The upper side panels of a cabinet hang from its top side beams, so that one person can lift them off. Please design the support that each of a panel's two hooks hangs on.

Heights are from the beam's underside, depths from the cabinet's outer face. The beam's flange is mild steel, 2.66 thick, and reaches 35 deep. The panel's rim is 1.2 thick and its lower face must rest 7.5 below the beam. From the rim a lip hangs down 5 further, between depths 18.9 and 20.1; it is 40 wide along the beam. The panel comes off when it is raised by the lip's height and swung outwards.

A panel weighs 10 kg, and for a moment one support may carry all of it. 1,200 a year, indoors, in the cabinet's colour.

Seen from the end, this is a small J: a leg down from the beam, a notch for the lip and a nose for the rim. A flat plate standing across the beam gives that shape in one laser cut, with no fold. S235 of 2.66 mm matches the beam it is welded to and is coated with it.

The leg is 14.5 mm wide at the weld. The notch is 3 mm wide and 6 mm deep, so the 5 mm lip never touches its floor and the weight stays on the nose. The nose runs from 17.5 to 9 mm deep. Above it 6.3 mm stay free over the rim, enough for the 5 mm lift.

Below the notch 12 mm of plate remain. The leg is stressed most. With 98 N at the nose's tip, 18.75 mm from the leg's middle, it bends with 98 × 18.75 / (2.66 × 14.5² / 6) = 20 MPa, and the pull adds 3 MPa.

CAD program (CadQuery, mm):

```python
"""Panel hanger. Hangs from the top beam (z = 0); an upper panel's rim lies on its nose, with the hook's lip in the notch."""

import cadquery as cq

FRAME_T = 2.66
SKIN_T = 1.21
BEAM_W = 35
PANEL_SEAT = 0.32
HOOK_IN = 19.5
HANG_GAP, HANG_LIP, HANG_ARM = 6, 5, 12  # an upper panel is lifted by its lip's height to come off

nose = -PANEL_SEAT - HANG_GAP - SKIN_T
notch = nose - HANG_LIP - 1
hanger = (
    cq.Workplane("XZ")
    .polyline(
        [
            (-BEAM_W, 0),
            (-BEAM_W, notch - HANG_ARM),
            (-9, notch - HANG_ARM),
            (-9, nose),
            (2 - HOOK_IN, nose),
            (2 - HOOK_IN, notch),
            (-HOOK_IN - 1, notch),
            (-HOOK_IN - 1, 0),
        ]
    )
    .close()
    .extrude(FRAME_T / 2, both=True)
)

result = hanger
```
